A suction blower spinning at up to 80,000 rpm lies in a plastic tray. It weighs 275 g and its case is 48 mm in diameter. It needs two supports, 42 mm apart along its axis, that keep its hum out of the tray and part the suction side from the exhaust side, at 20 kPa.

With the blower's axis as datum, the tray's floor is at z = -28.2 and a flat ceiling closes it at z = 28.5. The side walls stand 57 mm apart at the top and about 56 mm at the floor, evenly about the axis. The corners along the floor have a 1.5 mm radius. At each support, two ribs rise from the floor and leave a slot 4 mm wide at the floor and 5.1 mm at their tops; they come within 1 mm of the blower's case below and beside it, and are open above it. The 20 kPa also pushes the blower toward its inlet with 36 N; bars of the tray, less than 1 mm ahead of the inlet, take that.

The blower is lowered in from above with its supports on. We need 6,000 supports a year.

Each support has to be a soft spring and a seal at once, so it is a plate of EPDM that fills the whole section of the tray, with a hole for the blower.

The sheet is 4 mm thick, as wide as the slot at the floor. Below and beside the blower, the ribs hold it against the 20 kPa. Over the blower nothing backs it, and the pressure pushes on about 530 mm² with 11 N. Only the squeeze between case and ceiling holds it there: about 0.6 mm on a mean height of 10.5 mm, or 6%. In solid EPDM of 60 Shore A, with a modulus of about 3 MPa, that gives 0.17 MPa on 50 x 4 mm, or 34 N. With a friction of 0.5 at the case and again at the ceiling, it holds about 34 N, three times the push. So ordinary solid sheet of 60 Shore A will do, but sponge rubber won't.

The supports alone don't keep the hum out of the tray. The 36 N presses the blower's case against the tray's hard bars, and hum passes there. So the bars must stand 1.5 mm further from the inlet, and a 1.5 mm thick ring of the same rubber, 36 mm outside and 28 mm inside, must be glued to the inlet's rim. The bars bear on about 100 mm² of it, which 36 N squeezes by about 0.2 mm.

It seals by being a little too large. The hole is 47.4 mm for a 48 mm case. The outline is 57.8 mm wide, 0.8 mm more than the tray at its top, and reaches 0.6 mm past the ceiling, which squeezes it down when the tray is closed. The two lower corners have the floor's 1.5 mm radius, so no leak is left there. The narrowest strip, under the blower, is 4.5 mm high.

A flat outline like this is cut from sheet on a steel-rule die, without a rubber mould.

The model, in build123d:

```python
"""Fan mount, drawn flat about the blower's axis: y is up (the brief's z), and z runs along the axis. FAN and the Z_ heights are places in the whole machine."""

from build123d import *

def both(*points):
    """Each point on the left and on the right."""
    return [(side * x, y) for x, y in points for side in SIDES]


SIDES = (1, -1)  # left, right
SKIN = 2.5
COVE = 1.5
Z_CEILING = 146.5
Z_TRAY = 87.3
FAN = (-66, 45, 118)
FAN_D = 48
MOUNT_T = 4


def discs(d, points=((0, 0),), bore=0):
    with BuildSketch() as s:
        with Locations(*points):
            Circle(d / 2)
            if bore:
                Circle(bore / 2, mode=Mode.SUBTRACT)
    return s.sketch


def poly(points):
    """A polygon; a third number rounds its corner."""
    corners = [p[:2] for p in points]
    area = sum(a[0] * b[1] - a[1] * b[0] for a, b in zip(corners, corners[1:] + corners[:1]))
    with BuildSketch() as s:
        Polygon(*(corners if area > 0 else corners[::-1]), align=None)
        for x, y, r in (p for p in points if len(p) > 2):
            fillet(s.vertices().sort_by_distance((x, y, 0))[0], r)
    return s.sketch


MOUNT = (57.8, Z_TRAY + SKIN - FAN[2], Z_CEILING + 0.6 - FAN[2])  # squeezed all round: it parts the suction from the exhaust
FAN_MOUNT = poly([*both((MOUNT[0] / 2, MOUNT[2])), *((side * MOUNT[0] / 2, MOUNT[1], COVE) for side in SIDES[::-1])]) - discs(FAN_D - 0.6)
outline = FAN_MOUNT
t = MOUNT_T

with BuildPart() as p:
    extrude(outline, t, dir=(0, 0, 1))

result = p.part
```
